This upright carries the left end of a dispensing robot's bridge, with a mirrored one on the right; 50 of each are needed a year. From its lower, inner, front corner, the base flank meets the inner face with 6.6 mm holes 20 and 88 mm back at heights 24 and 104 mm, 5 mm dowels 54 mm back at the same heights, and a 36 mm opening between them at 64 mm that must stay clear; the beam meets the front face 12 mm outward, with M5 screws at 414 and 512 mm and a 5 mm dowel at 430 mm, and a hood rests on top at 524 mm with M4 screws 27 mm outward, 4 and 101 mm back. If the head strikes something, each post takes 270 N sideways at 463 mm.

Two faces need threads and the rest only stiffness, which suits a hollow extrusion in 6063-T6. The inner and front walls are 8 mm, thick enough for M6 and M5 threads; the other two are 4 mm. A bar turned end for end gives the mirrored section, so one die serves both posts.

The section is 54 x 106 mm. Sideways it has about 760,000 mm⁴, so 270 N acting 359 mm above the top screws bends it 270 x 359³ / (3 x 69,000 x 760,000) = 0.08 mm.

Two 3.3 mm ports run the full length, one in the front wall and one in a rib at the back. They are tapped M4 at the top for the hood, with no separate blocks.

After sawing to 524 mm, all cross holes are drilled in a jig. The base's dowels slip into reamed holes; the beam's dowel is pressed in here.

The part in CadQuery (millimetres):

```python
"""Left post."""

import cadquery as cq


def grid(a, b, centre=(0, 0)):
    """The four points at +-a, +-b from a centre."""
    return [(centre[0] + i * a, centre[1] + j * b) for i in (-1, 1) for j in (-1, 1)]


LEAD_IN, PRESS = 0.4, 0.02  # chamfer at the mouth of a seat; what a seat is cut under for a ground pin
PIN_SLIP = 0.03
TOP = 700  # the polished top above the floor
BASE_W = 430
FOOT_H = 21
BASE_FLOOR_T = 3
BASE_Z = TOP + FOOT_H + BASE_FLOOR_T
POST_W = 54
POST_D = 106
POST_TOP = 1248
POST_WALL, POST_THICK = 4, 8
POST_SCREWS = [(y, z) for y in (20, 88) for z in (24, 104)]  # from the post's front and foot
POST_PINS = [(54, z) for z in (24, 104)]
POST_WAY, POST_WAY_D = (54, 64), 36  # cable way into the base
POST_PORTS = [(-POST_W / 2, POST_THICK / 2), (-POST_W / 2, POST_D - 5)]
RAIL_Y = 33
BEAM_Z = 1187
BEAM_SCREWS, BEAM_PINS = grid(227, 49), [(s * 227, -RAIL_Y) for s in (-1, 1)]  # into the posts


def pinned(body, points, d):
    """Dowel holes: the pin is pressed into one piece and slips into the other."""
    return body.pushPoints(points).cskHole(d, d + 2 * LEAD_IN, 90, depth=POST_THICK)


def behind_beam(points):
    return [(BASE_W / 2 - x, BEAM_Z - BASE_Z + z) for x, z in points if x > 0]


def make_left_post():
    """A hollow post from its inner front corner."""
    height, w, d = POST_TOP - BASE_Z, POST_W, POST_D
    column = (
        cq.Workplane("XY")
        .box(w, d, height, centered=False)
        .translate((-w, 0, 0))
        .edges("|Z and <X").fillet(4)
        .edges("|Z and >X").fillet(2)
    )

    front = [[(-u - 1, 0), (-u, 0.7), (-u + 1, 0)] for u in (8, w - 8)]
    inner = [[(0, v + 1), (-0.7, v), (0, v - 1)] for v in (d - 36, 36)]
    for groove in front + inner:
        column = column.polyline(groove).close().cutThruAll()

    column = (
        column.polyline([
            (-POST_THICK, POST_THICK),
            (-w + POST_WALL, POST_THICK),
            (-w + POST_WALL, d - POST_WALL),
            (-w / 2 - 6, d - POST_WALL),
            (-w / 2 - 4, d - 10),
            (-w / 2 + 4, d - 10),
            (-w / 2 + 6, d - POST_WALL),
            (-POST_THICK, d - POST_WALL),
        ])
        .close()
        .cutThruAll()
    )

    column = (
        column.copyWorkplane(cq.Workplane("YZ"))
        .pushPoints(POST_SCREWS).hole(6, POST_THICK)
        .pushPoints([POST_WAY]).hole(POST_WAY_D, POST_THICK)
    )
    column = pinned(column, POST_PINS, 5 + PIN_SLIP)

    column = (
        column.copyWorkplane(cq.Workplane("XZ"))
        .pushPoints(behind_beam(BEAM_SCREWS)).hole(5, POST_THICK)
    )
    column = pinned(column, behind_beam(BEAM_PINS), 5 - PRESS)

    return (
        column.copyWorkplane(cq.Workplane("XY", origin=(0, 0, height)))
        .pushPoints(POST_PORTS).hole(3.3)
        .pushPoints(POST_PORTS).hole(4, 12)
    )


result = make_left_post()
```
